The bridge of a gantry stands on two carriages. Design the piece between a carriage and its upright, with the carriage's middle and top face as datum (x across, y along the travel).

The carriage is 230 x 215 mm. It has eight M8 threads on an 84 mm grid, with none in the middle, and two 6 mm dowels at (84, 42) and (-84, -42). The upright is an upright plate 226 wide, from y = 49 to 65, with M8 threads at x = -87, 0 and 87 and two dowels at x = ±30. Two ribs, 12 thick, run back from it to y = -98 at x = ±58, each with M6 threads at y = 9 and -82.

The upright is built up on a bench and then set on the carriage as one piece. The overhanging tool tips it toward +y with up to 530 N m. 200 a year.

Two sets of screws have to cross in one plate. The upright and ribs are screwed on from below, on the bench. The eight M8 for the carriage go in from above afterwards, and their heads lie clear beside the plate and ribs. All heads are sunk, so both faces stay flat.

At 15 mm thickness an M8 head sunk 9 mm still has 6 mm under it. The tipping moment, 530 N m over the 168 mm between the outer rows, comes to 3.2 kN, or about 1.1 kN for each of three screws.

The foot covers the carriage's 230 x 215 mm and is milled from 6061-T6 and black anodised. Each dowel pair has one round hole and one slot. On the carriage side the slot points at the other dowel, so the pair sets place and angle without having to match in distance.

CAD program (CadQuery, mm):

```python
"""Foot. X and Y are the brief's; Z = 0 is the foot's upper face, 15 above the carriage's top face."""

import math
import cadquery as cq

CLEARANCE = {3: 3.4, 4: 4.5, 5: 5.5, 6: 6.6, 8: 9}
COUNTERBORE = {3: (6, 6.5), 6: (11, 7), 8: (14, 9)}  # diameter, depth
DOWEL_D = 6
DOWEL_HOLE = 9
DOWEL_DRILL, DOWEL_PAST = 5.8, 1
DOWEL_SLOT_W, DOWEL_PLAY = DOWEL_D + 0.03, 0.5  # a slot in which a dowel locates in one direction only, and its play each way along it
EDGE = 1  # chamfer on the plates' edges
SLOT_PITCH = 42
CARRIAGE_W, CARRIAGE_L = 230, 215
TOOL_GRID = 2 * SLOT_PITCH  # the tool face's M8 holes
TOOL_DOWELS = [(TOOL_GRID, SLOT_PITCH), (-TOOL_GRID, -SLOT_PITCH)]  # the foot takes one in a hole and the other in a slot that points at it
TOOL_HOLES = [(i * TOOL_GRID, j * TOOL_GRID) for j in (-1, 0, 1) for i in (-1, 0, 1) if i or j]
FOOT_T, FOOT_CORNER = 15, 3
UPRIGHT_T = 16
UPRIGHT_Y = 49
UPRIGHT_COLUMNS = (-87, 0, 87)
UPRIGHT_DOWELS = (-30, 30)
RIB_X = 58
RIB_FOOT_SCREWS = (40, 131)  # from the upright plate, toward -Y

UPPER = cq.Workplane("XY")
LOWER = cq.Workplane(cq.Plane(origin=(0, 0, -FOOT_T), xDir=(1, 0, 0), normal=(0, 0, -1)))


def counterbored(body, side, points, d):
    return body.copyWorkplane(side).pushPoints(points).cboreHole(CLEARANCE[d], *COUNTERBORE[d])


def drilled(body, side, point):
    return body.copyWorkplane(side).pushPoints([point]).circle(DOWEL_DRILL / 2).cutBlind(-(DOWEL_HOLE + DOWEL_PAST))


def dowelled(body, side, point):
    body = body.copyWorkplane(side).pushPoints([point]).circle(DOWEL_D / 2).cutBlind(-DOWEL_HOLE)
    return drilled(body, side, point)


def dowel_slot(body, side, point, angle=0):
    """A slot for a dowel, at this angle from the side's X."""
    body = (
        body.copyWorkplane(side)
        .pushPoints([point])
        .slot2D(2 * DOWEL_PLAY + DOWEL_SLOT_W, DOWEL_SLOT_W, angle)
        .cutBlind(-DOWEL_HOLE)
    )
    return drilled(body, side, point)


def from_below(points):
    """These points as the lower face sees them, with Y reversed."""
    return [(x, -y) for x, y in points]


FOOT_PLATE_SCREWS = [(x, UPRIGHT_Y + UPRIGHT_T / 2) for x in UPRIGHT_COLUMNS]
FOOT_PLATE_DOWELS = [(x, UPRIGHT_Y + UPRIGHT_T / 2) for x in UPRIGHT_DOWELS]
FOOT_RIB_SCREWS = [(x, UPRIGHT_Y - a) for x in (-RIB_X, RIB_X) for a in RIB_FOOT_SCREWS]

foot = (
    cq.Workplane("XY")
    .rect(CARRIAGE_W, CARRIAGE_L)
    .extrude(-FOOT_T)
    .edges("|Z")
    .chamfer(FOOT_CORNER)
    .faces("|Z")
    .edges()
    .chamfer(EDGE)
)

foot = counterbored(foot, UPPER, TOOL_HOLES, 8)
foot = dowelled(foot, UPPER, FOOT_PLATE_DOWELS[0])
foot = dowel_slot(foot, UPPER, FOOT_PLATE_DOWELS[1])

foot = counterbored(foot, LOWER, from_below(FOOT_PLATE_SCREWS), 8)
foot = counterbored(foot, LOWER, from_below(FOOT_RIB_SCREWS), 6)
hole_at, slot_at = from_below(TOOL_DOWELS)
foot = dowelled(foot, LOWER, hole_at)
slot_angle = math.degrees(math.atan2(hole_at[1] - slot_at[1], hole_at[0] - slot_at[0]))
foot = dowel_slot(foot, LOWER, slot_at, slot_angle)

result = foot
```
